A pull starter's reel winds the rope, houses the rewind spring and carries two pawls. Heights are from its thrust face, towards the engine.

- Journal: 14 mm diameter, tapering to 13.64 mm at 19.3 mm height; a plate at 19.8 mm limits lift.
- Rope: 4 mm, 1.42 m stroke, leaving at 1.8 mm height. Pull 200 N; knot 10.6 mm across. Cranking at 5.6 N m may take 120 N.
- Housing: 69 mm radius free.
- Pawls: opposite, 7 mm bore, 16.2 mm from the axis, 12.8 to 20.8 mm high. Tips swing from 24.4 to 34 mm radius; each drives with 190 N.
- Round each pivot: a coil spring, 2.7 mm high, needing a leg stop.
- Friction plate (the one that limits lift): on the pull it lags 36.8° behind the reel, and its two tracks, reaching down to 18.8 mm height, push the pawls out. On the rewind it needs a stop on the reel.
- Engine cup: bore 60 mm, outside 64 mm, rim at 5.3 mm.
- Rewind spring: 8 mm strip below the thrust face, 36.3 mm radius, outer end hooked; floor at -8.7 mm.
- 90 °C; 200,000 a year.

One moulding in PA6-GF30 does all these jobs. It parts through the spokes, and two slides form the rope channel.

Hand force sets the drum: at 120 N the rope needs 47 mm radius. A 53.1 mm drum gives margin, and the 130 mm rim clears the housing. The channel is 8.6 mm wide at its foot, so two ropes lie side by side. The knot pulls on a 3 mm wall with a 5 mm hole.

The bore follows the journal's taper with 0.15 mm of radial play. The hub's wall is 2.2 mm, thickened behind each pawl, where a moulded face takes the drive. Ribs locate the folded pawls and their springs.

A wall outside the cup clears the tips by 2.4 mm. Below the web it continues as the spring's chamber, with a slot and bead for the hook. It also carries two hollow lugs. Ten 2 mm spokes leave the reel open to air.

The part in FreeCAD (millimetres):

```python
"""Reel. Its thrust face lies at z = 11.7 (WEB_Z), and z points towards the engine."""

import FreeCAD as App
import Part
from FreeCAD import Vector
from math import cos, degrees, radians, sin, tan

CASE_T = 1
MID_Z = 13.5
BASE_T = 2
BASE_TOP = CASE_T + BASE_T
ARBOR_R = 12.5
ARBOR_H = 8.7
JOURNAL_TAPER = 0.18
REEL_TURN = -20
REEL_R, DRUM_R, RIM_IN_R, RIM_HALF, CHANNEL_HALF = 65, 53.1, 50.6, 6.5, 4.3
WEB_Z = BASE_TOP + ARBOR_H  # the boss runs on the arbor's top, and the skirt clears the base
SKIRT_Z, DECK_Z, SILL_Z, HUB_Z, BOSS_Z, GUARD_Z = 4.2, 21.5, 22.3, 30, 31, 35
BORE_R, HUB_R, GUARD_R, WALL, REEL_DRAFT, LEAST_DRAFT = 7.15, 25, 39, 2.2, 1, 0.6
SPOKE_ANGLES, SPOKE_LEAN, SPOKE_W, SPOKE_HALF = range(59, 330, 30), 9.5, 2, 5.5
LUG = [(-9.2, 35.5), (-7.2, 43.6, 2), (9.7, 43.6, 3), (13.2, 34.5)]
LUG_POCKET = [(-5.4, 33), (-4.6, 41.2, 0.8), (3.8, 41.2, 0.8), (3.8, 33)]
LUG_HOLE, LUG_HOLE_D = (7.1, 39.7), 2.5
LUG_BRACES = [((10.5, 40.2), (28.5, 43.3)), ((0, 42.6), (9.5, 50.8))]
KNOT_WALL_X, KNOT_WALL_Y, KNOT_WALL_T, KNOT_RIB_ANGLE, ROPE_HOLE_X, ROPE_HOLE_Z, ROPE_HOLE_D = 37, 11.5, 3, -10, 44.6, 14.8, 5
HUB_RIBS, RIB_W = 6, 1.6
HOOK_ANGLE, SIGHT_R, SIGHT_L, SIGHT_W = 219, 35.5, 3.5, 1.6  # window over the spiral spring's outer end
ANCHOR_L, ANCHOR_W, HOOK_SLOT_W = 9, 3.8, 4  # its hook passes through the skirt and round a bead
SEAT_TURN = -9  # the pawls' seats stand back from the plate's tracks, which drop in with play
WINDOW_END, SILL_ROUND = -24, 2  # the pawl's window in the hub
PAD_R, PAD_W, PAD_START, PAD_ARC = 24.8, 3.6, -49, 45  # the hub's wall is thicker behind each pawl
RAIL, LEG_STOP = ((13, -4), (13, -16.6)), ((7, -19.2), (7, -22.5))  # ribs of each seat
PLATE_STOP, PLATE_LAND = ((16, 7.8), (23, 8.95)), ((17.5, 8.3), (11, 16))  # the land lets the plate sink nowhere but in its seat
STRIP_T = 0.6
SPIRAL_PITCH = 1.28
SPIRAL_TURNS = 18
HOOK_R = 2.7
HOOK_LEG = 4
SPIRAL_R = ARBOR_R + STRIP_T / 2 + 0.2  # the first turn is an eye that fits the arbor; the last lies on the reel's skirt
SPIRAL_END = SPIRAL_R + SPIRAL_TURNS * SPIRAL_PITCH
PIVOT_R, PIVOT_D, PIVOT_CORE_D = 16.2, 6.4, 2.6
PAWL_T, PAWL_H, PAWL_Z, CURL_R = 1.8, 8, 24.5, 3.5
PAWL_ARM, PAWL_TIP, ELBOW_R, ELBOW_ANGLE = 10.5, 10, 3, 72  # swung out, the tip stands radial and loads the hub along its wall
PAWL_REST = 62.9
PAWL_SWING = 43.4

ORIGIN, UP = Vector(0, 0, 0), Vector(0, 0, 1)


def radial(r, angle, z=0):
    return Vector(r * cos(radians(angle)), r * sin(radians(angle)), z)


def turned(part, angle):
    return part.rotated(ORIGIN, UP, angle)


def bends(corners, grow=0, z=0):
    """The start, middle, end and centre of each corner's round, and the normals of both its sides."""
    around = sum(a[0] * b[1] - b[0] * a[1] for a, b in zip(corners, corners[1:] + corners[:1]))
    if around < 0:
        corners = corners[::-1]
    found = []
    for before, (x, y, *radius), after in zip(corners[-1:] + corners[:-1], corners, corners[1:] + corners[:1]):
        a = Vector(y - before[1], before[0] - x, 0).normalize()
        b = Vector(after[1] - y, x - after[0], 0).normalize()
        outward = (a + b) * (1 / (1 + a.dot(b)))
        inside = a.cross(b).z < 0
        if radius or inside:
            bend = -sum(radius) if inside else sum(radius)
            centre = Vector(x, y, z) - outward * bend
            start, middle, end = [centre + n * (bend + grow) for n in (a, (a + b).normalize(), b)]
        else:
            start = middle = end = centre = Vector(x, y, z) + outward * grow
        found.append((start, middle, end, centre, a, b))
    return found


def outline(corners, grow=0, z=0):
    """A polygon with its corners rounded, grown all round."""
    rounds = bends(corners, grow, z)
    edges = []
    for (start, middle, end, *_), after in zip(rounds, rounds[1:] + rounds[:1]):
        if start.distanceToPoint(end) > 1e-6:
            edges.append(Part.Arc(start, middle, end).toShape())
        edges.append(Part.LineSegment(end, after[0]).toShape())
    return Part.Face(Part.Wire(edges))


def drafted(corners, z, height, taper, grow=0):
    """A prism on an outline at z, which narrows along its height; sharp inside corners open into cones."""
    levels = [(grow, z), (grow - abs(height) * tan(radians(taper)), z + height)]
    near, far = [bends(corners, *level) for level in levels]
    faces = [outline(corners, *level) for level in levels]
    for i, (start, _, _, centre, a, b) in enumerate(near):
        if far[i][0].distanceToPoint(far[i][2]) > 1e-6:
            side = Part.makeLine(start, far[i][0])
            faces.append(side.revolve(centre, a.cross(b), degrees(a.getAngle(b))))
        last = near[i - 1][2]
        faces.append(Part.Face(Part.makePolygon([last, start, far[i][0], far[i - 1][2], last])))
    solid = Part.Solid(Part.Shell(faces))
    if solid.Volume < 0:
        solid.reverse()
    return solid


def upright(corners):
    """An outline that stands in the XZ plane."""
    return outline(corners).rotated(ORIGIN, Vector(1, 0, 0), 90)


def spun(corners):
    return upright(corners).revolve(ORIGIN, UP, 360)


def rib(a, b, width):
    """The corners of a rib between two points."""
    a, b = Vector(*a), Vector(*b)
    across = (b - a).cross(UP).normalize() * (width / 2)
    return [(p.x, p.y) for p in (a + across, b + across, b - across, a - across)]


def bar(x, width, z, height):
    """The section of a drafted bar at x, and the bar's round ends towards -y and +y."""
    wide = width / 2
    narrow = wide - abs(height) * tan(radians(LEAST_DRAFT))
    section = upright([(x - wide, z), (x + wide, z), (x + narrow, z + height), (x - narrow, z + height)])
    half = upright([(x, z), (x + wide, z), (x + narrow, z + height), (x, z + height)])
    end = half.revolve(Vector(x, 0, 0), UP, 180)
    return section, end.rotated(Vector(x, 0, 0), UP, 180), end


def channel_room(reach):
    """The rope channel out to that radius, with the passage to the knot."""
    slope = tan(radians(1.5))
    x, y = KNOT_WALL_X + WALL, KNOT_WALL_Y + KNOT_WALL_T
    passage = outline([(x + 0.3, y, 1), (REEL_R, y), (REEL_R, REEL_R), (x - 0.6, REEL_R)]).extrude(Vector(0, 0, GUARD_Z))
    drum = Part.makeCylinder(DRUM_R, GUARD_Z).cut(passage)
    corner = min(drum.Edges, key=lambda e: e.CenterOfMass.distanceToPoint(Vector(x, DRUM_R - 15, GUARD_Z / 2)))
    drum = drum.makeFillet(6, [corner])
    halves = [(r, CHANNEL_HALF + (r - DRUM_R) * slope) for r in (GUARD_R, REEL_R)]
    halves.append((reach, halves[-1][1]))
    room = spun([(r, MID_Z - h) for r, h in halves] + [(r, MID_Z + h) for r, h in reversed(halves)])
    rope_hole = Part.makeCone(
        ROPE_HOLE_D / 2 + 0.1, ROPE_HOLE_D / 2, KNOT_WALL_T,
        Vector(ROPE_HOLE_X, y, ROPE_HOLE_Z), Vector(0, -1, 0),
    )
    return room.cut(drum).fuse(rope_hole)


def pivots(turn, z):
    """Both pawl pivots on the reel."""
    return [
        App.Placement(radial(PIVOT_R, side + SEAT_TURN - 90, z), App.Rotation(UP, side + SEAT_TURN + turn))
        for side in (0, 180)
    ]


def pawl_rest():
    """Both ends of the rib that the folded pawl's tip lies against."""
    folded = pivots(PAWL_REST, 0)[0]
    bend = ELBOW_R + PAWL_T / 2
    elbow = Vector(PAWL_ARM, -CURL_R - PAWL_T / 2 - bend, 0) + radial(bend, 90 - ELBOW_ANGLE)
    tip = elbow + radial(PAWL_TIP, -ELBOW_ANGLE)
    beside = tip + radial((PAWL_T + WALL) / 2, 90 - ELBOW_ANGLE)
    return [folded.multVec(beside + radial(along, -ELBOW_ANGLE)) for along in (-6, 0.5)]


def pawl_window():
    """The opening in the hub's wall; its end is the load face, on which the pawl's back lies when it is out."""
    out = pivots(PAWL_REST - PAWL_SWING, 0)[0]
    crook = Vector(PAWL_ARM + ELBOW_R * tan(radians(ELBOW_ANGLE / 2)), -CURL_R - PAWL_T, 0)
    heel, crook, toe = [
        tuple(out.multVec(p))[:2]
        for p in (crook - Vector(PAWL_ARM, 0, 0), crook, crook + radial(PAWL_TIP, -ELBOW_ANGLE))
    ]
    corners = [heel, (*crook, ELBOW_R + 0.3), toe, *[tuple(radial(r, WINDOW_END))[:2] for r in (HUB_R + 7, BORE_R + 4)]]
    # the outline holds at the pawl's foot, and the window widens upwards
    grow = (GUARD_Z - PAWL_Z) * tan(radians(LEAST_DRAFT))
    window = drafted(corners, GUARD_Z, SILL_Z - GUARD_Z, LEAST_DRAFT, grow)
    return window.makeFillet(SILL_ROUND, [e for e in window.Edges if e.CenterOfMass.z < SILL_Z + 0.01])


hub_in, guard_in, deck_under = HUB_R - WALL, GUARD_R - 2.6, DECK_Z - WALL

# hub, web, guard wall and spring chamber
hub = spun([
    (BORE_R, WEB_Z, 0.5), (BORE_R + WALL, WEB_Z), (BORE_R + WALL + 0.2, deck_under, 0.8), (hub_in - 0.1, deck_under, 0.8), (hub_in + 0.1, WEB_Z, 1),
    (guard_in + 0.1, WEB_Z, 0.3), (guard_in + 0.3, SKIRT_Z), (GUARD_R - 0.3, SKIRT_Z), (GUARD_R, MID_Z),
    (GUARD_R - 0.6, GUARD_Z), (guard_in + 0.2, GUARD_Z), (guard_in, MID_Z), (HUB_R + 0.1, MID_Z, 0.8),
    (HUB_R - 0.2, HUB_Z), (hub_in, HUB_Z), (hub_in - 0.1, DECK_Z, 0.5), (BORE_R + WALL + 0.2, DECK_Z, 0.5),
    (BORE_R + WALL, BOSS_Z), (BORE_R - JOURNAL_TAPER, BOSS_Z),
])
rim = spun([
    (RIM_IN_R, MID_Z), (RIM_IN_R + 0.2, MID_Z - RIM_HALF, 1), (REEL_R, MID_Z - RIM_HALF, 0.5),
    (REEL_R, MID_Z + RIM_HALF, 0.8), (RIM_IN_R + 0.2, MID_Z + RIM_HALF, 2),
])
reel = hub.fuse(rim)

# spokes, braces and the knot's wall
spokes = [(radial(GUARD_R - 1.5, a - SPOKE_LEAN - 2), radial(RIM_IN_R + 1.5, a + 1)) for a in SPOKE_ANGLES]
for side in (0, 180):
    turn = App.Rotation(UP, side - REEL_TURN)
    spokes += [(turn.multVec(Vector(*a)), turn.multVec(Vector(*b))) for a, b in LUG_BRACES]
spokes.append((radial(GUARD_R - 1, KNOT_RIB_ANGLE), radial(RIM_IN_R + 1, KNOT_RIB_ANGLE)))
# above the middle, spokes that cross are drafted as one
plan = [outline(rib(a, b, SPOKE_W)).extrude(UP) for a, b in spokes]
plan = plan[0].multiFuse(plan[1:]).removeSplitter()
for face in plan.Faces:
    if face.CenterOfMass.z < 0.01:
        corners = [(v.X, v.Y) for v in face.OuterWire.OrderedVertexes]
        reel = reel.fuse(drafted(corners, MID_Z, SPOKE_HALF, REEL_DRAFT))
for a, b in spokes:
    reel = reel.fuse(drafted(rib(a, b, SPOKE_W), MID_Z, -SPOKE_HALF, REEL_DRAFT))

x, y = KNOT_WALL_X, KNOT_WALL_Y
knot_wall = [(x - 1.5, y), (x + 16, y), (x + 16, y + 27), (x, y + 27), (x, y + 4.5), (x - 3, y + 4.5)]
reel = reel.fuse(drafted(knot_wall, MID_Z, RIM_HALF, REEL_DRAFT))
for corners in (
    [(x - 1.5, y), (x + 16, y), (x + 16, y + 4.5), (x - 3, y + 4.5)],
    [(x, y), (x + 16, y), (x + 16, y + 27), (x, y + 27)],
):
    reel = reel.fuse(drafted(corners, MID_Z, -RIM_HALF, REEL_DRAFT))
reel = reel.cut(channel_room(REEL_R + 5))

# two lugs on the guard wall
lug = (
    drafted(LUG, MID_Z, GUARD_Z - MID_Z, LEAST_DRAFT)
    .fuse(outline(LUG, 0, WEB_Z).extrude(Vector(0, 0, MID_Z - WEB_Z)))
    .cut(Part.makeCylinder(guard_in + 1, GUARD_Z + 1))
)
lug_pocket = drafted(LUG_POCKET, GUARD_Z, MID_Z - GUARD_Z, LEAST_DRAFT, 0.2)
lug_holes = (
    Part.makeCone(LUG_HOLE_D / 2 - 0.1, LUG_HOLE_D / 2, 7, Vector(*LUG_HOLE, GUARD_Z - 7))
    .fuse(Part.makeCone(LUG_HOLE_D / 2 + 0.25, LUG_HOLE_D / 2, 15, Vector(LUG_HOLE[0], LUG_HOLE[1] + 0.5, WEB_Z)))
)
for side in (0, 180):
    reel = (
        reel.fuse(turned(lug, side - REEL_TURN))
        .cut(turned(lug_pocket, side - REEL_TURN))
        .cut(turned(lug_holes, side - REEL_TURN))
    )

# ribs under the deck; slot and bead for the spiral spring's outer hook, and its sight window
hub_rib = drafted(rib((BORE_R + WALL / 2, 0), (HUB_R - WALL / 2, 0), RIB_W), deck_under, WEB_Z - deck_under, REEL_DRAFT)
for i in range(HUB_RIBS):
    reel = reel.fuse(turned(hub_rib, 90 + i * 360 / HUB_RIBS))
flare = 2 * (WEB_Z - SKIRT_Z) * tan(radians(LEAST_DRAFT))
slot_half = (5 + flare) / 2
hook_slot = drafted(
    rib((GUARD_R - 2 - slot_half, HOOK_SLOT_W / 2), (GUARD_R - 2 + slot_half, HOOK_SLOT_W / 2), HOOK_SLOT_W + flare),
    SKIRT_Z, WEB_Z - SKIRT_Z, LEAST_DRAFT,
)
section, first_end, last_end = bar(SPIRAL_END + HOOK_R, ANCHOR_W, MID_Z, SKIRT_Z - MID_Z)
run = Vector(0, ANCHOR_L - ANCHOR_W, 0)
bead = (
    section.extrude(run)
    .multiFuse([first_end, last_end.translated(run)])
    .translated(Vector(0, HOOK_R - STRIP_T / 2 - ANCHOR_L + ANCHOR_W / 2, 0))
)
sight = Part.makeBox(
    SIGHT_W, SIGHT_L, MID_Z - WEB_Z,
    Vector(SIGHT_R - SIGHT_W / 2, -HOOK_LEG / 2 - SIGHT_L / 2, WEB_Z),
)
reel = (
    reel.cut(turned(hook_slot, HOOK_ANGLE))
    .fuse(turned(bead, HOOK_ANGLE))
    .cut(turned(sight, HOOK_ANGLE))
)

# pawl seats: pad, window, pivot, rail, spring stop and rest; the plate's stop and land
section, first_end, last_end = bar(PAD_R, PAD_W, MID_Z, HUB_Z - MID_Z)
pad = section.revolve(ORIGIN, UP, PAD_ARC).multiFuse([first_end, turned(last_end, PAD_ARC)])
pad = turned(pad, PAD_START - PAD_ARC)
window = pawl_window()
for side in (0, 180):
    reel = reel.fuse(turned(pad, side)).cut(turned(window, side))

pawl_top = PAWL_Z + PAWL_H
for place in pivots(0, DECK_Z - 1):
    reel = reel.fuse(Part.makeCone(PIVOT_D / 2 + 0.12, PIVOT_D / 2, pawl_top - DECK_Z + 1, place.Base))
feet = [
    e for e in reel.Edges
    if not e.Degenerated and isinstance(e.Curve, Part.Circle)
    and abs(e.Curve.Center.z - DECK_Z) < 0.01 and abs(e.Curve.Radius - PIVOT_D / 2) < 0.2
]
reel = reel.makeFillet(0.6, feet)
for place in pivots(0, DECK_Z):
    reel = reel.cut(Part.makeCone(PIVOT_CORE_D / 2, PIVOT_CORE_D / 2 + 0.15, pawl_top - DECK_Z, place.Base))

for ends, turn, width, top in ((RAIL, SEAT_TURN, RIB_W, PAWL_Z - 0.2), (LEG_STOP, SEAT_TURN, 2, DECK_Z + 1.6), (pawl_rest(), 0, WALL, HUB_Z - 1),
                               (PLATE_STOP, 0, WALL, pawl_top), (PLATE_LAND, 0, RIB_W, pawl_top)):
    stop = drafted(rib(*ends, width), DECK_Z, top - DECK_Z, LEAST_DRAFT)
    for side in (0, 180):
        reel = reel.fuse(turned(stop, side + turn))

result = reel.removeSplitter()
Part.show(result)
```
